The left half of a helicopter drone's body skin: smooth, rainproof and light. A tube frame carries the main loads. x runs aft, z up from the ground, in mm.

- Body: from x = -1750 to an end plate that slopes from x = 1043 at its foot to 1280; half width 480, widest two thirds of the way up.
- Joined for good to the right half on the centre plane, to the end plate, and to formers at x = -1060, -60 and 610.
- Two removable cowls lie over nose and engine, with twelve M5 screws on this side.
- 35 mm landing legs leave at (-1155, 669) and (540, 652).
- 25 mm pod hangers pass down at x = -205 and 255, 130 from centre.
- Mast controls need 320 mm round x = 10; a 98 mm camera neck hangs at x = -1321; radiator air leaves through the roof from x = -690 to -520.
- A flush air scoop on the flank; a 50 mm fuel filler at (350, 1060).
- On the joint with the right half sit two beacons with 12 mm stems, at x = -900 on the belly and 1177 on the roof, and an aerial with a 10 mm stem at x = -660 on the belly.
- Air load 0.7 kPa; salt air; 24 a year.

The skin carries little more than air load, so 0.8 mm sheet is enough, and 5052 stands salt air and welds. It is bought annealed, as 5052-O, because 5052-H32 is too hard for the press. A carbon shell would be lighter but needs skilled lay-up each time. The press dies are a heavy charge on 24 a year, which I accept to save that handwork.

Splitting the body on its centre plane makes the shape pressable: the section widens to one greatest width and narrows again, so nothing locks on the punch. At 480 mm deep it takes two draws, with an anneal between them; quarter-hard H32 sheet, which stretches only some 10 %, would tear.

The scoop can't be pressed into the flank. At x = -335 it is about 185 mm high and over 40 mm deep, so the sheet would have to stretch by some 35 %, and even annealed 5052 tears at about 25 %. Its floor is flat, and so are its walls, which lean 12 degrees from square to the floor. It must therefore be folded from the same sheet and welded into an opening cut in the flank.

Trimming and piercing follow. The openings stop 36 mm inside the cowls' edges, which leaves a lap for sealant and for twelve 7 mm holes with rivet nuts. Leg holes are 42 mm and hanger holes 27 mm, which leaves 3.5 and 1 mm of room round the loaded parts. The front leg sets the larger room: in a 3 g landing it carries about 1.9 kN, 577 mm outboard of its clamp, and bends up some 2 mm where it passes the skin. A 38 mm hole, with 1.5 mm of room, would let it strike the sheet. I ask the right half's designer for the same leg holes. The mast opening is 330 mm across and runs into the engine opening behind it. A 6 mm hole near the keel drains water.

The model, in build123d:

```python
"""Port shell."""

import functools
import math
from build123d import *

RIVET_NUT = (7, 11)  # blind rivet nut M5: diameter, length; without its small head and its bulge
GROMMET = (16, 9, 6)  # hole, bore, height; without its lips
SKIN = 0.8  # sheet 5052-O, annealed for the press
BUTT = 0.08
BODY = (
    (-1750, 936, 935, 7, 934, 9, 924, 8, 921, 5, 917, 916),
    (-1750, 978, 975, 44, 968, 51, 910, 44, 896, 25, 884, 880),
    (-1650, 1038, 1032, 161, 1018, 176, 888, 152, 844, 94, 774, 766),
    (-1400, 1126, 1116, 268, 1096, 292, 925, 250, 830, 180, 644, 634),
    (-1100, 1186, 1176, 352, 1154, 370, 975, 306, 868, 222, 592, 580),
    (-800, 1228, 1217, 414, 1196, 428, 1018, 345, 897, 235, 561, 544),
    (-520, 1290, 1273, 453, 1243, 466, 1049, 393, 911, 238, 551, 524),
    (-250, 1418, 1348, 471, 1280, 487, 1071, 426, 922, 242, 554, 521),
    (0, 1452, 1391, 472, 1304, 487, 1086, 430, 933, 246, 564, 531),
    (280, 1432, 1395, 455, 1328, 476, 1096, 405, 945, 238, 587, 551),
    (560, 1400, 1382, 414, 1344, 440, 1106, 362, 963, 213, 630, 579),
    (840, 1384, 1372, 360, 1346, 384, 1116, 311, 979, 175, 692, 631),
    (1080, 1377, 1367, 303, 1346, 316, 1124, 246, 996, 130, 764, 714),
    (1340, 1370, 1362, 240, 1345, 246, 1136, 188, 1012, 86, 850, 820),
)
TRANSOM_FOOT = (1060, 0, 757)
TRANSOM_LEAN = 20
NOSE_COWL = ((-1850, 940, 0), (-1690, 922, 300), (-950, 1062, 200), (-765, 1225, 40), (-765, 1500, 0), (-1850, 1500, 0))
ENGINE_COWL = ((55, 1600, 0), (55, 1280, 120), (195, 1155, 140), (990, 1200, 150), (1120, 1310, 100), (1120, 1600, 0))
COWL_LAP = 36
NOSE_SCREWS = ((-1712, 942), (-1422, 989), (-986, 1076))  # x, z on each flank
ENGINE_SCREWS = ((112, 1254), (254, 1177), (578, 1195), (926, 1215))
NOSE_TOP_SCREWS = ((-783, 93), (-783, 283))  # x, y on the roof
ENGINE_TOP_SCREWS = ((73, 320), (73, 405), (1102, 235))
FRONT_OPENING = ((-690, 245), (-520, 340))  # front and rear corner: x, half width
DECK_X, DECK_HOLE = 10, 330
SCOOP = ((-760, 1120, 0), (-335, 1146, 30), (-120, 992, 12), (-760, 905, 0))
SCOOP_START, SCOOP_RAMP, SCOOP_LEAN, SCOOP_DRAFT, SCOOP_INSET = (-600, -432, 1040), 5, 11, 12, 12
SCOOP_MOUTH, SCOOP_MOUTH_Z = ((-84, 12), (84, 12), (84, 42), (-84, 60)), (1012, 1135)  # on the rear wall: up its foot, outward
FILLER_AT = (350, 1060)
FRONT_DUCT_Z = 1221
BEACON_X, BEACON_STEM = {"spine": 1177, "belly": -900}, 12
AERIAL_X, AERIAL_STEM = {"belly": -660, "boom": 1540}, 10
SWITCH_X, SWITCH_Z, SWITCH_STEM = {"Stop button": -960, "Key switch": -880, "Master breaker": -800}, 930, 22  # on the starboard flank
ALTIMETER_AT, VENT_AT, WEEP_AT, WEEP_D, FILLER_STEM = (700, 70), (-470, 100), (-340, 20), 6, 50
LOWER_HUB_AT = (5, 0, 1515)
MAST_LEAN = 3.5
BOND = 0.1
SKID_D = 35
FRONT_SOCKET, REAR_SOCKET = (-1155, 669), (540, 652)  # x, z
POD_AT = (60, 0, 320)
HANGER_X = (-205, 255)
HANGER_Y = 130
HANGER_D = 25
RADAR_PLUG_Y = 40
CAMERA_AT = (-1321, 0, 564)
CAMERA_D = 144
CAMERA_NECK = 98


def outline(points, plane=Plane.XY):
    """A face through (u, v) or (u, v, corner radius)."""
    corners, edges = [], []
    for before, point, after in zip([points[-1], *points], points, [*points[1:], points[0]]):
        here, radius = Vector(*point[:2]), point[2] if len(point) > 2 else 0
        a, b = (Vector(*before[:2]) - here).normalized(), (Vector(*after[:2]) - here).normalized()
        back = radius / math.tan(math.radians(a.get_angle(b)) / 2) if radius else 0
        corners.append((here + a * back, here + b * back, -a))
    for (start, end, way), following in zip(corners, [*corners[1:], corners[0]]):
        if (end - start).length > 1e-6:
            edges.append(Edge.make_tangent_arc(start, way, end))
        if (following[0] - end).length > 1e-6:
            edges.append(Edge.make_line(end, following[0]))
    face = Face(Wire(edges))
    return plane * (face if face.normal_at().Z > 0 else -face)


def inset(points, by):
    """The corners of a polygon whose sides are moved inward, all alike or each by its own distance."""
    turn = math.copysign(1, sum(a[0] * b[1] - a[1] * b[0] for a, b in zip(points, [*points[1:], points[0]])))
    by = by if isinstance(by, list) else [by] * len(points)
    moved = []
    for k, point in enumerate(points):
        here = Vector(*point[:2])
        a, b = (here - Vector(*points[k - 1][:2])).normalized(), (Vector(*points[(k + 1) % len(points)][:2]) - here).normalized()
        here += (b * by[k - 1] - a * by[k]) * (turn / a.cross(b).Z)
        moved.append((here.X, here.Y, *(r and max(r - min(by[k - 1], by[k]), min(r, 4)) for r in point[2:])))
    return moved


def both_sides(half):
    """The corners of a polygon that is symmetric about its first axis."""
    return [*half, *((p[0], -p[1], *p[2:]) for p in half[::-1])]


def blend(values, steps, slope=False):
    """Points, or slopes, at even steps along the uniform cubic B-spline over these control points."""
    points = []
    for i in range((len(values) - 3) * steps + 1):
        k = min(i // steps, len(values) - 4)
        f = i / steps - k
        weights = (-3 * (1 - f) ** 2, 9 * f * f - 12 * f, 3 + 6 * f - 9 * f * f, 3 * f * f) if slope else ((1 - f) ** 3, 3 * f**3 - 6 * f * f + 4, 1 + 3 * (f + f * f - f**3), f**3)
        points.append([sum(c * w for c, w in zip(column, weights)) / 6 for column in zip(*values[k : k + 4])])
    return points


def rib(row):
    """Control points of a row's starboard half, from the crown to the keel."""
    x, crown, roof_z, *corners, keel_z = row
    shoulder, waist, flank, bilge = (Vector(x, *corners[k : k + 2]) for k in (0, 2, 4, 6))
    ridge, roof = Vector(x, 0.3 * shoulder.Y, crown - 0.12 * (crown - roof_z)), Vector(x, 0.62 * shoulder.Y, roof_z)
    belly = Vector(x, 0.6 * bilge.Y, keel_z + 0.4 * (bilge.Z - keel_z))
    return [tuple(p) for p in ((x, -ridge.Y, ridge.Z), (x, 0, crown), ridge, roof, shoulder + (roof - shoulder) * 0.4, shoulder, shoulder + (waist - shoulder) * 0.35,
                               waist, flank, bilge + (flank - bilge) * 0.35, bilge, belly, (x, 0, keel_z), (x, -belly.Y, belly.Z))]


@functools.cache
def hull(rows, depth=0):
    """The faired solid over these rows, with its surface moved inward by depth."""
    beyond = lambda a, b: [2 * p - q for p, q in zip(a, b)]
    lines = [[beyond(c[0], c[1]), *c, beyond(c[-1], c[-2])] for c in zip(*map(rib, rows))]
    grid = []
    for section, rate in zip(zip(*(blend(line, 5) for line in lines)), zip(*(blend(line, 5, True) for line in lines))):
        grid.append([Vector(p) + Vector(around).cross(Vector(along)).normalized() * depth for p, around, along in zip(blend(section, 5), blend(section, 5, True), blend(rate, 5))])
    for end, way in ((0, 1), (-1, -1)):
        grid[end] = [Vector(rows[end][0] + way * depth, p.Y, p.Z) for p in grid[end]]
    starboard = Face.make_surface_from_array_of_points(grid, tol=0.015, min_deg=3, max_deg=3)
    sides = [starboard, starboard.mirror(Plane.XZ)]
    ends = [Face(Wire([side.edges().sort_by(lambda e: e.center().X)[end] for side in sides])) for end in (0, -1)]
    return Solid(Shell(sides + ends))


def spot(rows, start, way, depth=0):
    """The plane, looking outward, that touches the skin where a line from outside first meets it."""
    point, normal = min(hull(rows, depth).find_intersection_points(Axis(start, way)), key=lambda hit: hit[0].dot(Vector(way)))
    return Plane(point, z_dir=normal if normal.dot(Vector(way)) < 0 else -normal)


def facing(point, way, x_dir=None):
    return Plane(origin=point, x_dir=x_dir, z_dir=way).location


TRANSOM = Plane(TRANSOM_FOOT, x_dir=(0, 1, 0), z_dir=(math.cos(math.radians(TRANSOM_LEAN)), 0, -math.sin(math.radians(TRANSOM_LEAN))))


@functools.cache
def cowl_screws(flank, roof, sides=(-1, 1)):
    return [spot(BODY, (x, s * 600, z), (0, -s, 0)) for s in sides for x, z in flank] + [spot(BODY, (x, s * y, 1600), (0, 0, -1)) for s in sides for x, y in roof]


SCOOP_FLOOR = Plane(Plane(SCOOP_START, x_dir=(1, 0, 0), z_dir=(0, -1, 0)).location * Rot(SCOOP_LEAN, 0, 0) * Rot(0, SCOOP_RAMP, 0))
SCOOP_PLAN = [(x - SCOOP_START[0], z - SCOOP_START[2], r) for x, z, r in SCOOP]


@functools.cache
def scoop(grow=0):
    """The wedge that the port scoop takes out of the flank."""
    slope = math.tan(math.radians(SCOOP_DRAFT))
    return Solid.make_loft([outline(inset(SCOOP_PLAN, SCOOP_INSET - grow * math.hypot(1, slope) - slope * h), SCOOP_FLOOR.offset(h)).outer_wire() for h in (-grow, 140)], ruled=True)


def scoop_wall():
    """The inside of the port scoop's rear wall: x up its foot, y outward, z into the body."""
    top, foot = (SCOOP_FLOOR.from_local_coords((u, v, 0)) for u, v, _ in inset(SCOOP_PLAN, SCOOP_INSET)[1:3])
    normal = (top - foot).cross(SCOOP_FLOOR.z_dir).rotate(Axis(foot, top - foot), SCOOP_DRAFT)
    return Plane((top + foot) / 2, x_dir=top - foot, z_dir=normal).offset(SKIN)


def scoop_mouth():
    """The mouth's corners, seen from above."""
    return [(*tuple(scoop_wall().from_local_coords((u, v, 0)))[:2], 5) for u, v in SCOOP_MOUTH]


@functools.cache
def fittings():
    """Where the fittings sit on the body, with the holes that they take."""
    plug = Plane(POD * Pos(0, RADAR_PLUG_Y, 0))
    return {"Spine beacon": (spot(BODY, (BEACON_X["spine"], 0, 1600), (0, 0, -1)), BEACON_STEM), "Belly beacon": (spot(BODY, (BEACON_X["belly"], 0, 300), (0, 0, 1)), BEACON_STEM),
            "Belly aerial": (spot(BODY, (AERIAL_X["belly"], 0, 300), (0, 0, 1)), AERIAL_STEM), "Fuel filler": (spot(BODY, (FILLER_AT[0], -600, FILLER_AT[1]), (0, 1, 0)), FILLER_STEM),
            **{name: (spot(BODY, (x, 600, SWITCH_Z), (0, -1, 0)), SWITCH_STEM) for name, x in SWITCH_X.items()}, "Radar altimeter": (spot(BODY, (*ALTIMETER_AT, 300), (0, 0, 1)), SWITCH_STEM),
            "Tank vent": (spot(BODY, (*VENT_AT, 300), (0, 0, 1)), GROMMET[0]), "Radar cable": (spot(BODY, plug.origin, plug.z_dir), GROMMET[0])}


POD = Pos(POD_AT) * Rot(0, -MAST_LEAN, 0)


def shell_holes(side):
    """Round holes of a body shell, as (place, diameter, depth each way)."""
    screws = cowl_screws(NOSE_SCREWS + ENGINE_SCREWS, NOSE_TOP_SCREWS + ENGINE_TOP_SCREWS, (side,))
    along = lambda start, way: facing(spot(BODY, start, way).origin, -way)
    return [*((at.location, RIVET_NUT[0], 6) for at in screws), *((at.location, d + 0.4, 6) for at, d in fittings().values() if side * at.origin.Y > -1),
            *((along((x, side * 600, z), -side * Vector(0, 1, 0)), SKID_D + 7, 40) for x, z in (FRONT_SOCKET, REAR_SOCKET)),  # room for the legs to bend in a landing
            *((along((x, side * HANGER_Y, 300), Vector(0, 0, 1)), HANGER_D + 2, 30) for x in HANGER_X), (Pos(*CAMERA_AT[:2], CAMERA_AT[2] + CAMERA_D / 2), CAMERA_NECK + 8, 40),
            (Pos(DECK_X, 0, LOWER_HUB_AT[2] - 80), DECK_HOLE, 60), (spot(BODY, (WEEP_AT[0], side * WEEP_AT[1], 300), (0, 0, 1)).location, WEEP_D, 6)]


def opening(half):
    return both_sides([(*p, 12) for p in half])


@functools.cache
def bare_shell():
    """The port shell with its scoop and large openings, before the round holes."""
    with BuildPart(mode=Mode.PRIVATE) as shell:
        add(hull(BODY))
        split(bisect_by=Plane.XZ.offset(BUTT))
        split(bisect_by=TRANSOM.offset(-BOND), keep=Keep.BOTTOM)
        add(scoop(), mode=Mode.SUBTRACT)
        for cowl in (NOSE_COWL, ENGINE_COWL):
            extrude(outline(inset(cowl, COWL_LAP), Plane.XZ), 600, both=True, mode=Mode.SUBTRACT)
        add(hull(BODY, SKIN).cut(scoop(SKIN)), mode=Mode.SUBTRACT)
        extrude(outline(opening(FRONT_OPENING), Plane.XY.offset(FRONT_DUCT_Z)), 150, mode=Mode.SUBTRACT)
        extrude(outline(scoop_mouth(), Plane.XY.offset(SCOOP_MOUTH_Z[0])), SCOOP_MOUTH_Z[1] - SCOOP_MOUTH_Z[0], mode=Mode.SUBTRACT)
    return shell.part


side = -1

with BuildPart() as shell:
    add(bare_shell() if side < 0 else bare_shell().mirror(Plane.XZ))
    add([Solid.make_cylinder(d / 2, 2 * reach, Plane(at).offset(-reach)) for at, d, reach in shell_holes(side)], mode=Mode.SUBTRACT)

result = shell.part
```
